This gear drives an actuator's screw through a ball clutch. It turns freely on an 18 mm steel hub and carries six 8 mm balls, evenly spaced on a 15 mm radius. When the torque reaches up to 7 N m the balls ride out of their seats, and it slips.

The datum is the flat plate, 38 mm across, that presses the balls from one side. Their seats are in the hub's flange on the other side, also 38 mm across, from 7.4 to 10.4 mm. The gear must not be clamped between the two.

Its pinion has 15 teeth, module 1.25, 20 degrees, profile shift +0.3, and sits 40 mm away. The pinion's teeth span the whole width, up to a larger wheel at 11.3 mm. Speed is up to 176 rpm, in grease. We'll use 20,000 a year.

The centre distance fixes the teeth: 40 mm at module 1.25 needs 64 in all, so 49 here, with a shift of -0.3 to balance the pinion's.

At 7 N m the tooth force is 7 / 0.0306 = 229 N. On 10 mm of width that is light enough for sintered steel, which is hardened against wear from teeth and balls.

The middle must be thinner than the rim. A 6.7 mm web leaves about 0.7 mm of float between plate and flange, so the plate's force goes through the balls alone. The flange sits in a recess of 41.5 mm, and the teeth keep their full width around it.

The ball holes are 8.1 mm and the bore 18.2 mm, for free running. Holes, recess and teeth all lie along the axis, so one pressing forms them.

The model, in build123d:

```python
"""Output gear. Runs free on the clutch hub and carries the balls"""

import math
from build123d import *

OUTPUT_WHEEL = (1.25, 49, -0.3)
PRESSURE_ANGLE, THINNING = 20, 0.07
BALL_COUNT = 6
BALL_R = 15
BALL_HOLE = 8.1
QUENCH_R = 0.6
OUTPUT_W, OUTPUT_WEB, OUTPUT_RECESS, OUTPUT_BORE = 10, 6.7, 41.5, 18.2
BASE = (Align.CENTER, Align.CENTER, Align.MIN)


def polar(r, degrees):
    return r * math.cos(math.radians(degrees)), r * math.sin(math.radians(degrees))


def level(z):
    return Plane.XY.offset(z)


def gear_outline(module, teeth, shift):
    """Involute teeth with round roots, one tooth on +X."""
    pitch, alpha = module * teeth / 2, math.radians(PRESSURE_ANGLE)
    base, tip, root = pitch * math.cos(alpha), pitch + module * (1 + shift), pitch - module * (1.25 - shift)
    thickness = module * (math.pi / 2 + 2 * shift * math.tan(alpha)) - THINNING

    def half(r):
        roll = math.acos(min(base / r, 1))
        return math.degrees(thickness / 2 / pitch + math.tan(alpha) - alpha - math.tan(roll) + roll)

    foot, step = root + module / 4, 360 / teeth
    radii = [foot + (tip - foot) * k / 4 for k in range(5)]
    with BuildSketch() as outline:
        with BuildLine():
            for k in range(teeth):
                for side in (-1, 1):
                    flank = [polar(r, k * step + side * half(r)) for r in radii]
                    Spline(*flank) if teeth < 20 else ThreePointArc(*flank[::2])
                Line(polar(tip, k * step - half(tip)), polar(tip, k * step + half(tip)))
                ThreePointArc(polar(foot, k * step + half(foot)), polar(root, (k + 0.5) * step), polar(foot, (k + 1) * step - half(foot)))
        make_face()
    return outline.sketch


BALL_SPOTS = [polar(BALL_R, 360 * (k + 0.5) / BALL_COUNT) for k in range(BALL_COUNT)]

with BuildPart() as gear:
    extrude(gear_outline(*OUTPUT_WHEEL), OUTPUT_W)
    with BuildSketch(level(OUTPUT_W)):
        Circle(OUTPUT_RECESS / 2)
    extrude(amount=OUTPUT_WEB - OUTPUT_W, taper=5, mode=Mode.SUBTRACT)
    fillet(gear.edges().filter_by(Plane.XY).filter_by_position(Axis.Z, OUTPUT_WEB - 0.1, OUTPUT_WEB + 0.1), QUENCH_R)
    Cylinder(OUTPUT_BORE / 2, OUTPUT_W, align=BASE, mode=Mode.SUBTRACT)
    with Locations(*BALL_SPOTS):
        Cylinder(BALL_HOLE / 2, OUTPUT_W, align=BASE, mode=Mode.SUBTRACT)

result = gear.part
```
